The back of a robot's right hand is an open tray full of electronics and needs a lid. Origin at the wrist's centre: x to the robot's left, y to its back, z up, with the hand hanging.

The tray's back face is the plane x = -11, and outside is toward -x. The tray measures y = ±36 and z = -84 to -22, with 11 mm corners at the wrist end. Its opening is y = ±33, z = -78 to -30, and the leads inside need 3 mm of height above the face. Past the knuckle end, four fixed knuckles with 0.4 mm gaps carry the back face on at the same level, down to z = -102. On the wrist end sits the wrist's flange, y = ±18, which stands out to x = -13.

Two M3 threads, 8 mm deep, enter the back face at y = -18, z = -26 and at y = 0, z = -81. The hand brushes along walls and door frames, so nothing should catch. The lid comes off for service. We need 500 a year, from a mould without slides.

Leads that need 3 mm and a lid that mustn't catch call for a shallow dish. It stands 5 mm high with a 1.6 mm wall, which leaves 3.4 mm inside. The sides lean in by 12 degrees, which blunts the step a little and frees the part from the mould. A sharp edge round the top would still catch, so it is rounded by 1.5 mm, which leaves 1.6 mm of wall at the corner. At its foot the dish follows the tray's sides and wrist end, and overhangs the knuckle end by 2.6 mm, where it lies on the knuckles. At the wrist end the foot passes the tray by 0.06 mm and meets the flange; the 0.2 mm of play round each screw takes that up.

Both screws sit in wells whose 2 mm floors rest on the tray. An M3 button head is 1.65 mm high, so it ends 1.35 mm below the surface. A well over the thread at z = -26 would break out through the lid's side: it would reach z = -22.7, but the lid's top ends at z = -23. That would leave a notch at least 2.9 mm wide and 1.5 mm deep, which can catch. So the wrist end's well sits at z = -27.5, and the tray's designer is asked to move the thread there, by 1.5 mm. It keeps 1 mm of metal beside the opening. The lid can't be screwed down at that end until the thread has moved. At the knuckle end the lid's top runs 1.5 mm past the tray, because 1 mm would leave the well there only 0.7 mm of wall at its rim. Both wells stay 1.2 mm inside the line of the top's edge. The rounding reaches just as far in, and where it ends, 1.2 mm down, the wall beside the wells is 1.4 mm thick. The screw positions aren't symmetrical, so this lid fits the right hand only.

PC-ABS is tough enough for knocks at this thickness and takes paint. Everything opens along x, without slides.

The model, in CadQuery:

```python
"""Right hand cover."""

import math
import cadquery as cq

WALL = 1.6
DRAFT = 12
WELL_D, WELL_FLOOR, WELL_DRAFT = 6.6, 2, 0.7  # screw wells of the covers
CLEAR = 3.4  # clearance hole, ISO 273 medium
BASE_X, TOP_X = -11, -16
PALM_HALF = 36
PALM_Z = (-84, -22)
HAND_COVER_SCREWS = [(-18, -27.5), (0, -81)]  # the tray's thread at z = -26 has yet to move to the first
HAND_COVER_ROUND = 1.5  # on the edge round the top, so that it doesn't catch

low, high = PALM_Z[0] - 1.5, PALM_Z[1] - 1
depth = BASE_X - TOP_X


def outline(inset=0.0):
    """The rounded outline of the flat top, drawn in by inset."""
    return (
        cq.Sketch()
        .rect(2 * (PALM_HALF - 1 - inset), high - low - 2 * inset)
        .vertices("<Y")
        .fillet(3 - inset)
        .reset()
        .vertices(">Y")
        .fillet(10 - inset)
        .reset()
    )


def screws(x):
    """The screws' centres on a plane at x that faces the outside."""
    return cq.Workplane("ZY", origin=(x, 0, 0)).pushPoints([(z, y) for y, z in HAND_COVER_SCREWS])


# A shallow cap with a flat top and sloping sides
outer = (
    cq.Workplane("YZ", origin=(TOP_X, 0, (low + high) / 2))
    .placeSketch(outline())
    .extrude(depth, taper=-DRAFT)
    .faces("<X")
    .edges()
    .fillet(HAND_COVER_ROUND)
)

draft = math.radians(DRAFT)
room = (
    cq.Workplane("YZ", origin=(TOP_X + WALL, 0, (low + high) / 2))
    .placeSketch(outline(WALL * (1 - math.sin(draft)) / math.cos(draft)))
    .extrude(depth - WALL, taper=-DRAFT)
)

# Wells for screws that come from outside
bosses = screws(BASE_X).circle((WELL_D + 3.2) / 2).extrude(depth, taper=-WELL_DRAFT)
wells = screws(BASE_X - WELL_FLOOR).circle(WELL_D / 2).extrude(depth, taper=-WELL_DRAFT)
holes = screws(BASE_X).circle(CLEAR / 2).extrude(depth)

result = outer.cut(room.cut(bosses)).cut(wells).cut(holes)
```
